Hydraulic cylinders push a mulcher's tracks apart and pull them in again. One of these pins joins each cylinder eye to its pair of lugs.
- Eye: 30 wide, 25.2 bore, greased bush.
- Lugs: two plates 10 thick with 25.2 holes, 50.4 over their outer faces, the eye between them.
- Load across the pin: up to 35.3 kN when the cylinder pushes, 22.6 kN when it pulls.
- The eye swings only a little.
- It must stay in under vibration, yet come out from one side with hand tools.
- Wet and muddy, inside the hull and beside it.
- 100 a year.

Shear is no problem: 35.3 kN over two sections of 24.92 mm diameter is 36 MPa. Bending governs. Half the load acts about 12.7 mm from the lug's middle, giving 224 Nm and some 147 MPa. 42CrMo4 leaves ample room for shocks on top of that.

The pin is turned in one piece with a 33 mm head, 5 high, which stops it on one side. On the other, a groove 1.3 wide takes a standard retaining ring for a 25 mm shaft. The ring comes off with pliers and the pin draws out headwards. The groove starts 50.8 from the head and the 1.2 ring has 0.1 of play in it, so the 50.4 mm stack keeps 0.5 of float. Both the groove and its notch lie outside the lugs, where there is no bending. Zinc plating keeps the pin from rusting in.

CAD program (CadQuery, mm):

```python
"""Gauge pin."""

import cadquery as cq

GAUGE_RAM = (50, 30, 60, 605, 25, 30, 29, 22, 40, 564, 400)
CIRCLIPS = {12: (11.5, 1, 1.1), 20: (19, 1.2, 1.3), 25: (23.9, 1.2, 1.3), 30: (28.6, 1.5, 1.6), 40: (37.5, 1.75, 1.85), 50: (47, 2, 2.15)}  # DIN 471: groove, ring, groove width
PIN_PLAY = 0.08
PIN_FLOAT = 0.4

d, grip = 25, GAUGE_RAM[5] + 20.4
groove, _, slot = CIRCLIPS[d]
r, head, high, at = (d - PIN_PLAY) / 2, d / 2 + 4, 5, -grip - PIN_FLOAT

result = (
    cq.Workplane("XZ")
    .polyline([
        (0, high), (head - 1, high), (head, high - 1), (head, 0), (r, 0),
        (r, at), (groove / 2, at), (groove / 2, at - slot), (r, at - slot),
        (r, at - slot - 4), (r - 1, at - slot - 5), (0, at - slot - 5),
    ])
    .close()
    .revolve(360, (0, 0, 0), (0, 1, 0))
)
```
